Between a fine-thread nut and the lifting cam of a mask aligner, this part must rise 0.05 mm without turning and carry the cam, which a hand lever swings through 54°. All heights count from the base plate's top face: the bronze nut's M20 x 0.5 thread reaches from 8 mm below to 6.5 mm above, a fixed 5 mm pin at 36 mm radius ends at 10 mm, the cam's flat underside lies at 11 mm on a thrust washer of 38 x 62 x 1.5 mm, the cam's 10 mm bush spans 11 to 15 mm, and the next plate above starts at 24 mm. Beside the part, a detent block's flat face stands 44.25 mm from the axis and reaches up to 17.5 mm. The cam presses down with 156 N at worst (120 from the nitrogen under the wafer, 22 from two springs, 14 of weight), a 10 N hand at 120 mm on its lever can drag this part round with 10 × 120/36 = 33 N at the pin, and 60 are needed a year.

Three jobs meet here: a thread below, a seat for the washer and a pivot for the cam. Turning makes thread, disc and pivot on one axis from stainless 303, which runs well in a bronze nut; the washer's seat and the pin's hole are then milled.

The disc is 88 mm across and 3.5 mm thick. A recess of 62.2 mm, 1 mm deep, centres the washer and leaves it 0.5 mm proud, so the cam never rubs on the rim. With the load on the washer's edge, the 2.5 mm left under it bends at about 6 × 156 × 21.4/(π × 19.3 × 2.5²) = 53 MPa, which 303 bears easily.

The hole for the pin is 5.1 mm. Its 0.1 mm of play at 36 mm radius shifts the height by only 0.1/36 × 0.5/(2π) = 0.0002 mm.

The pivot is 9.96 mm across, for 0.04 mm of play in the bush, and ends 1 mm above it.

CAD program (OpenSCAD, mm):

```openscad
// Gap spindle. Its z = 0 lies 1.5 mm above the base plate's top face.

$fn = 180;

GAP_THREAD = 20;
GAP_PITCH = 0.5;
NUT_FOOT = -9.5;
THRUST_Z = [5.5, 9];
KEY_R = 36;
THRUST_WASHER = [38, 62, 1.5];
CAM_BUSH = [10, 14];
CAM_Z = [9.5, 13.5];
CAM_D = 88;
STOP_D = 5;
PLAY = 0.04;

eps = 0.01;
floor_z = CAM_Z[0] - THRUST_WASHER[2];

module disc(d, zs, at = [0, 0])
    translate([at[0], at[1], zs[0]])
        cylinder(d = d, h = zs[1] - zs[0]);

// A shaft along z with a chamfer at its upper end.
module shaft(d, zs, chamfer)
    rotate_extrude()
        polygon([
            [0, zs[0]],
            [d / 2, zs[0]],
            [d / 2, zs[1] - chamfer],
            [d / 2 - chamfer, zs[1]],
            [0, zs[1]]
        ]);

// An outside thread along z, with a lead-in at its tip and a relief at the shoulder.
// Its core runs eps into the shoulder.
module stud(d, tip, shoulder, pitch) {
    r = d / 2;
    root = r - 0.7 * pitch;
    relief = shoulder - max(1, ceil(3 * pitch) / 2);
    rotate_extrude()
        polygon([
            [0, tip],
            [root, tip],
            [r, tip + 0.7 * pitch],
            [r, relief],
            [root, relief],
            [root, shoulder + eps],
            [0, shoulder + eps]
        ]);
}

module spindle() {
    difference() {
        disc(CAM_D, THRUST_Z);
        disc(THRUST_WASHER[1] + 0.2, [floor_z, THRUST_Z[1] + eps]);
        disc(STOP_D + 0.1, [THRUST_Z[0] - eps, THRUST_Z[1] + eps], [KEY_R, 0]);
    }
    shaft(CAM_BUSH[0] - PLAY, [floor_z - eps, CAM_Z[1] + 1], 0.5);
    stud(GAP_THREAD, NUT_FOOT + 1.5, THRUST_Z[0], GAP_PITCH);
}

spindle();
```
